Two booms carry the lift rotors and tail of our aircraft. We need the beam inside each. Datum is the wing's leading edge, on the boom's axis. Motor seats straddle the beam at 562 mm ahead and 800 behind, each held by two M3 cross bolts 44 mm apart. Each rotor lifts up to 132 N. Plates round the beam at 68 and 290 behind hang it from the wing. A plug enters the rear end, 842 behind, 70 mm deep, and carries the tail, with up to 50 N at 1,260 behind.

A thin fairing in two halves, 58 wide and 62 deep, meets top and bottom on the beam. Motor leads, 10 mm thick, run along both sides. At 223 behind, where the fairing is 62 wide, a 20 mm thick controller sits on each side, flush outside, on two M3 screws 32 apart and 11 below the axis. An antenna jack goes through the floor at 220 ahead. A tail cable enters from the left at 735 behind. 300 a year.

Width follows from the controllers: 62 mm less two of 20 leaves 22. That also gives the motor leads 17 mm a side in the slimmer fairing. Depth is free up to the fairing, so I use all of it, 60.5 mm at the middle, with top and bottom crowned so that both halves lap on them.

The front rotor bends the box with 132 N × 0.625 m = 83 N m. With 1.2 mm walls the stress is about 33 MPa, and the motor rises some 3 mm: 2 mm as the arm bends, and 1 mm as the box bends between the plates. The worst place is the rear plate, when the rear rotor and the tail both pull up: 132 N × 0.505 m + 50 N × 0.965 m = 115 N m, or about 46 MPa. That is easy for 6063-T6, which extrudes well in thin walls. At 430 m a year a die pays.

Each piece is sawn to 1,432 mm and drilled through the sides in a jig. Eight pairs of 38 mm holes lighten it ahead of the front plate, where no tail load passes. They sit at mid-height and cost about 14% of the stiffness where they lie. A 25 mm side hole gives access to the antenna jack, and a 12 mm one lets the tail cable in. In a shaking 1.2 mm wall, bare edges could chafe through the tail cable and the antenna's, which reaches the jack through the 25 mm hole. So the 12 mm hole gets a rubber grommet, and the 25 mm one push-on edging. Both stand proud of the sides, so they wait until the two plates have been slid on from the ends. Then the grommet goes in before the tail cable does, and the edging goes on once the jack is in.

CAD program (CadQuery, mm):

```python
"""Boom spar."""

import math
import cadquery as cq

BOND = 0.15  # glue line under a skin
CLEAR = {2: 2.2, 3: 3.4, 4: 4.5, 5: 5.5, 6: 6.6, 10: 10.5}  # clearance holes
BOOM_Z = 524
BOOM_WALL = 0.6
BOOM_BAR = (29, 493, 555, 2.6)  # half width, bottom, top, fullness
BOOM_RIDGE = 0.05
ROTOR_X = (562, -800)
BOOM_SPAR_W = 22
BOOM_SPAR_WALL = 1.2
BOOM_SPAR_FRONT = 590
SEAT_BOLTS = 44
ESC_X = -223
ESC_Z = 513
ESC_SCREWS = 32
RIVET_NUT = (5, 8)
WHIP_X = 220
TUBE_FRONT = -842
JACK_HOLE, TAIL_LEAD_X, TAIL_LEAD_HOLE = 25, -735, 12  # in the spar's sides; the jack's hole gets push-on edging, and the tail lead's a grommet
LIGHTENING, LIGHTENING_X = 38, [x for x in range(-10, 471, 60) if abs(x - WHIP_X) > JACK_HOLE]  # ahead of the front plate, where no tail load passes


def hull_point(turn):
    """A point of the boom's section, about the boom's axis."""
    half, bottom, top, full = BOOM_BAR
    reach = (abs(math.cos(turn)) ** full + abs(math.sin(turn)) ** full) ** (-1 / full)
    y = half * reach * math.cos(turn)
    return cq.Vector(y, (top - BOOM_Z - BOOM_RIDGE * y) * reach * math.sin(turn))


def hull_normal(turn, tiny=1e-3):
    around = hull_point(turn + tiny) - hull_point(turn - tiny)
    return cq.Vector(around.y, -around.x).normalized()


def quarter(depth, side, up):
    """A quarter of the boom's section, depth under its surface, from the widest line to the crown or keel."""
    steps, points = 10, []
    for k in range(steps + 1):
        turn = k * math.pi / 2 / steps
        point = hull_point(turn) - hull_normal(turn) * depth
        points.append(cq.Vector(side * point.x if k < steps else 0, up * point.y if k else 0))
    ways = [
        cq.Vector(0, up) * (points[1] - points[0]).Length,
        cq.Vector(-side, up * BOOM_RIDGE) * (points[-1] - points[-2]).Length,
    ]
    return cq.Edge.makeSpline(points, tangents=ways, parameters=list(range(steps + 1)), scale=False)


def rounded_corner(depth, half, radius, side, up):
    """The flat side's end, the arc that rounds the corner, and the crown or keel from there to the seam."""
    curve = quarter(depth, side, up)
    low, high = 0, 10
    for _ in range(50):
        u = (low + high) / 2
        point, way = curve.positionAt(u, mode="parameter"), curve.tangentAt(u, mode="parameter")
        inward = cq.Vector(-way.y, way.x) * (side * up)
        centre = point + inward * radius
        if side * centre.x > half - radius:
            low = u
        else:
            high = u
    flat_end = cq.Vector(side * half, centre.y)
    middle = centre + (cq.Vector(side, 0) - inward).normalized() * radius
    return flat_end, cq.Edge.makeThreePointArc(flat_end, middle, point), curve.trim(u, 10)


def boom_spar_outline(grown=0):
    """Flat sides for the controllers and motor seats; top and bottom are crowned, and both halves lap on them at their seams."""
    depth, half, radius = BOOM_WALL + BOND - grown, BOOM_SPAR_W / 2 + grown, 2 + grown
    (a, arc_a, crown_a), (b, arc_b, crown_b), (c, arc_c, keel_c), (d, arc_d, keel_d) = [
        rounded_corner(depth, half, radius, side, up) for side, up in ((1, 1), (-1, 1), (-1, -1), (1, -1))
    ]
    return cq.Wire.assembleEdges([
        arc_a, crown_a, crown_b, arc_b, cq.Edge.makeLine(b, c),
        arc_c, keel_c, keel_d, arc_d, cq.Edge.makeLine(d, a),
    ])


def boom_spar_section():
    return cq.Sketch().face(boom_spar_outline()).face(boom_spar_outline(-BOOM_SPAR_WALL), mode="s")


BOOM_SPAR_HOLES = [*[(x + off * SEAT_BOLTS / 2, 0, CLEAR[3], side) for x in ROTOR_X for off in (-1, 1) for side in (-1, 1)],
                   *[(ESC_X + off * ESC_SCREWS / 2, ESC_Z - BOOM_Z, RIVET_NUT[0], side) for off in (-1, 1) for side in (-1, 1)],
                   *[(x, 0, LIGHTENING, side) for x in LIGHTENING_X for side in (-1, 1)],
                   (WHIP_X, 0, JACK_HOLE, -1), (TAIL_LEAD_X, 0, TAIL_LEAD_HOLE, 1)]

spar = (
    cq.Workplane("YZ", origin=(TUBE_FRONT, 0, 0))
    .placeSketch(boom_spar_section())
    .extrude(BOOM_SPAR_FRONT - TUBE_FRONT)
)
for x, z, d, side in BOOM_SPAR_HOLES:
    spar = spar.cut(cq.Workplane("XZ", origin=(x, 0, z)).circle(d / 2).extrude(-side * BOOM_SPAR_W))
spar = spar.cut(cq.Workplane("XY", origin=(WHIP_X, 0, 0)).circle(CLEAR[6] / 2).extrude(-50))

result = spar
```
